Each detachable wing of a small drone is kept on its joiner tubes by one flat tongue, which is held in the foam wing and reaches into the body. There a hand-turned M3 screw with a 6 mm collar clamps it onto a metal bar. From the screw's axis, the joint between wing and body lies 30 mm outboard, and the wing offers solid foam as far as 75 mm. At the joint the tongue passes slots 14.7 mm wide and 2.1 mm high in two plywood ribs. Foam and ribs scatter, so the screw must still enter if the wing stands up to 1 mm in or out. The worst pull is 20 N along the span, when the aircraft is lifted by one wing. Yearly need: 3,000.

A pull of 20 N is small for metal; the weak partner is the foam. So length matters more than thickness. I laser cut the tongue from 1.52 mm aluminium sheet, 14 mm wide and 78 mm long, which slides through the rib slots with room to spare.

About 41 mm of it lies in the wing. One face, less its holes, gives roughly 490 mm² of bond, so the shear is 0.04 MPa. Three 6 mm holes let the glue key through the metal, in case it lets go of the smooth surface.

The screw passes a slot 5 mm long and 3.6 mm wide. That allows 1 mm each way along the span and 0.3 mm across, while the 6 mm collar still bears on both sides. At the glue hole nearest the joint 8 × 1.52 mm of metal remain, which see at most 1.6 MPa. Corners of 4 mm radius help the tongue find its way into the body.

CAD program (FreeCAD, mm):

```python
"""Lock tongue."""

import FreeCAD as App
import Part
from FreeCAD import Vector

SHEET = 1.52
LOCK_W = 14
TONGUE_L = 78
TONGUE_SLOT, TONGUE_KEYS = (5, 3.6), (42, 52, 62)  # the slot takes up the scatter of foam and ribs

tongue = Part.makeBox(TONGUE_L, LOCK_W, SHEET, Vector(-LOCK_W / 2, -LOCK_W / 2, 0))
corners = [e for e in tongue.Edges if e.BoundBox.ZLength > SHEET / 2]
tongue = tongue.makeFillet(4, corners)

r = TONGUE_SLOT[1] / 2
c = TONGUE_SLOT[0] / 2 - r
slot = Part.Wire([
    Part.LineSegment(Vector(-c, -r, 0), Vector(c, -r, 0)).toShape(),
    Part.Arc(Vector(c, -r, 0), Vector(c + r, 0, 0), Vector(c, r, 0)).toShape(),
    Part.LineSegment(Vector(c, r, 0), Vector(-c, r, 0)).toShape(),
    Part.Arc(Vector(-c, r, 0), Vector(-c - r, 0, 0), Vector(-c, -r, 0)).toShape(),
])
tongue = tongue.cut(Part.Face(slot).extrude(Vector(0, 0, SHEET)))

for x in TONGUE_KEYS:
    tongue = tongue.cut(Part.makeCylinder(3, SHEET, Vector(x, 0, 0)))  # the glue keys through these

result = tongue
Part.show(result)
```
